An indicator on a switch's front must show the light of an LED that sits on the main board far behind it, as a triangle pointing up. Taking the LED's centre on the board's top face as datum, the window is a triangle 2.2 mm wide and 2.4 high in a 0.25 sheet, its front face 63.5 ahead and its mid-height 13.25 up; on the way the part passes a hole 1.8 wide and 2.5 high from 13.7 to 14.7 ahead, and must push and steer a loose guide, 2.0 thick with its rear face 46.0 ahead, through a hole 1.75 wide and 2.15 high. Behind the LED there is 1.25 of room to a metal cover, the LED is up to 1 mm tall, the temperature runs from -55 to +105 °C, and the volume is 300,000 a year.

Light has to turn once and then travel some 63 mm, so the part is a single bar of clear polycarbonate, injection-moulded and polished.

A leg, 1.7 x 2.4, stands over the LED with its foot 1.2 above the board. At the top a 45 degree facet turns the light forward; polycarbonate reflects totally beyond about 39 degrees, so it needs no coating.

The bar keeps its 1.7 x 2.4 section up to the guide and then drops to 2.1 high. The two steps of 0.15 push the guide, and the neck runs through its hole. The last 1.15 is a triangle that tapers at 8 degrees and has about 0.3 of room all round in the window, so it finds its way in. It must also slide there: against the metal cage the pipe grows by (65 - 16) x 10⁻⁶ x 64.7 x 80 = 0.25 over 80 K.

The model, in CadQuery:

```python
"""Light pipe up.

The origin is the middle of the window's front face, with x forward and z up; the LED's centre on the board's top face lies at x = -63.5, z = -13.25.
"""

import cadquery as cq

T, BEND_R, PLAY = 0.25, 0.25, 0.05
CORNER = BEND_R + T
LENGTH, HEIGHT = 65, 25.5
TOP = HEIGHT / 2
STANDOFF = 0.5
SEAT = -TOP - STANDOFF  # top of the host board
LAMP_W = 2.2
LAMP_H = 2.4
TONGUE_ROOT = -15
GUIDE_X = TONGUE_ROOT - CORNER
GUIDE_L = 2.0
REAR_X = T + PLAY - LENGTH
PIPE_W, PIPE_H, PIPE_FOOT = 1.7, 2.4, SEAT + 1.2
PIPE_NECK, PIPE_TIP_L, PIPE_TAPER = 2.1, 1.15, 8


def arrow(width, height, way):
    """Triangle that points up (1) or down (-1)."""
    u, v = way * width / 2, way * height / 2
    return [(-u, -v), (u, -v), (0, v)]


way = 1

end, shoulder, neck, h = -PIPE_TIP_L, GUIDE_X - GUIDE_L, PIPE_NECK / 2, PIPE_H / 2
tip_h = PIPE_W * LAMP_H / LAMP_W

# The facet of 45 degrees turns the light forward; the shoulders push the guide
pipe = (
    cq.Workplane("XZ")
    .polyline([
        (shoulder, -h),
        (shoulder, h),
        (REAR_X + PIPE_H, h),
        (REAR_X, -h),
        (REAR_X, PIPE_FOOT),
        (REAR_X + PIPE_H, PIPE_FOOT),
        (REAR_X + PIPE_H, -h),
    ])
    .close()
    .extrude(PIPE_W / 2, both=True)
    .moveTo((shoulder + end) / 2, 0)
    .rect(end - shoulder, 2 * neck)
    .extrude(PIPE_W / 2, both=True)
)

# The tapered tip finds its window, and slides in it as the pipe grows and shrinks, 0.25 in 80 K
tip = (
    cq.Workplane("YZ", origin=(end, 0, 0))
    .center(0, way * (tip_h - LAMP_H) / 5)
    .polyline(arrow(PIPE_W, tip_h, way))
    .close()
    .extrude(PIPE_TIP_L, taper=PIPE_TAPER)
)

result = pipe.union(tip)
```
